An orchard sprayer's fan blows outward through a slot between two upright walls. Air that leaves at the bottom only raises dust, so that part must be shut. Sizes run from the fan's axis.

- The walls are 122 mm apart. The front one can carry the part; the rear one is fitted later and must slide up freely.
- A round guard of 367 mm radius stands in the slot.
- Struts, 50 mm thick, cross it 380 mm out and 275 below. Spray pipes end 490 out and 245 below.
- The walls reach 648 mm to each side.
- The air swirls, so the two sides do not blow alike.
- Air pressure up to 0.85 kPa; spray mist.
- 100 a year.

A shallow trough of sheet closes the slot's bottom and turns the air out to the sides. Its middle is flat, 500 mm wide, and passes 3 mm under the round guard. From there two wings rise to 630 mm out, below struts and pipes. The left one rises at 20° and the right one at 14°, to work against the swirl.

It is 121 mm deep. Carried by the front wall, it stops 1 mm short of the rear one, which can then be fitted without a fight.

As a cantilever it is bent by 850 × 0.121² / 2 = 6 N m per metre of width. In 2 mm sheet that is 9 MPa, so soft DC01 will do. The blank is a plain laser-cut rectangle with two bends.

CAD program (build123d, mm):

```python
"""Deflector. Shuts the bottom of the outlet."""

import math
from build123d import *

OUTLET_Y, BACK_Y, WALL_T = 276, 400, 2  # the outlet is the slot between these two walls
DEFLECTOR_Z, DEFLECTOR_ANGLES = -372, (20, 14)  # left and right differ, against the swirl
EDGE_BREAK, SCREW_HOLE_MOST = 0.3, 14.5  # on both faces of sheet that is too large to tumble; holes to this size lie under a head


def sin(degrees):
    return math.sin(math.radians(degrees))


def tan(degrees):
    return math.tan(math.radians(degrees))


def outline(corners):
    """A face through corners (x, y); a third number rounds that corner."""
    points, ends, edges = [Vector(c[0], c[1]) for c in corners], [], []
    for k, (corner, p) in enumerate(zip(corners, points)):
        if len(corner) < 3 or not corner[2]:
            ends.append((p, p))
            continue
        back, on = (points[k - 1] - p).normalized(), (points[(k + 1) % len(points)] - p).normalized()
        half = back.get_angle(on) / 2
        reach = corner[2] / tan(half)
        ends.append((p + back * reach, p + on * reach))
        edges.append(Edge.make_three_point_arc(ends[-1][0], p + (back + on).normalized() * corner[2] * (1 / sin(half) - 1), ends[-1][1]))
    edges += [Edge.make_line(a[1], b[0]) for a, b in zip(ends, ends[1:] + ends[:1]) if (a[1] - b[0]).length > 1e-6]
    face = Face(Wire.combine(edges)[0])
    return face if face.normal_at().Z > 0 else -face


def folded(corners, t):
    """The section of a sheet whose one face runs through corners, with its thickness to the left; a third number is a bend's inner radius."""
    points, near, far = [Vector(c[0], c[1]) for c in corners], [], []
    ways = [(b - a).normalized() for a, b in zip(points, points[1:])]
    for corner, p, a, b in zip(corners, points, ways[:1] + ways, ways + ways[-1:]):
        left = Vector(-a.Y - b.Y, a.X + b.X) * (t / (1 + a.dot(b)))
        radii = (0, 0) if len(corner) < 3 else (corner[2] + t, corner[2]) if a.cross(b).Z > 0 else (corner[2], corner[2] + t)
        near.append((p.X, p.Y, radii[0]))
        far.append((p.X + left.X, p.Y + left.Y, radii[1]))
    return outline(near + far[::-1])


def deburred(sheet, t, edge_break, welded_below=-math.inf):
    """A sheet t thick with its outline and windows broken; with no edge break, it is as the laser leaves it."""
    if not edge_break:
        return sheet
    with BuildPart() as part:
        add(sheet)
        facing = {}
        for face in part.faces():
            for e in face.edges():
                facing.setdefault(e, []).append(face.normal_at(e @ 0.5))
        rims = [e for e, ways in facing.items() if ways[0].dot(ways[-1]) < 0.5 and abs(e.length - t) > 0.1 and (e @ 0.5).Z > welded_below]
        chamfer([e for e in rims if not e.is_closed or 2 * e.radius > SCREW_HOLE_MOST], edge_break)
    return part.part


STRUT_LENGTH = BACK_Y - OUTLET_Y - WALL_T
edge_break = EDGE_BREAK

wing = lambda side, angle: (side * 630, DEFLECTOR_Z + 380 * tan(angle))
with BuildPart() as part:
    with BuildSketch():
        add(folded([wing(-1, DEFLECTOR_ANGLES[0]), (-250, DEFLECTOR_Z, 2), (250, DEFLECTOR_Z, 2), wing(1, DEFLECTOR_ANGLES[1])], WALL_T))
    extrude(amount=STRUT_LENGTH - 1)

result = deburred(part.part, WALL_T, edge_break)
```
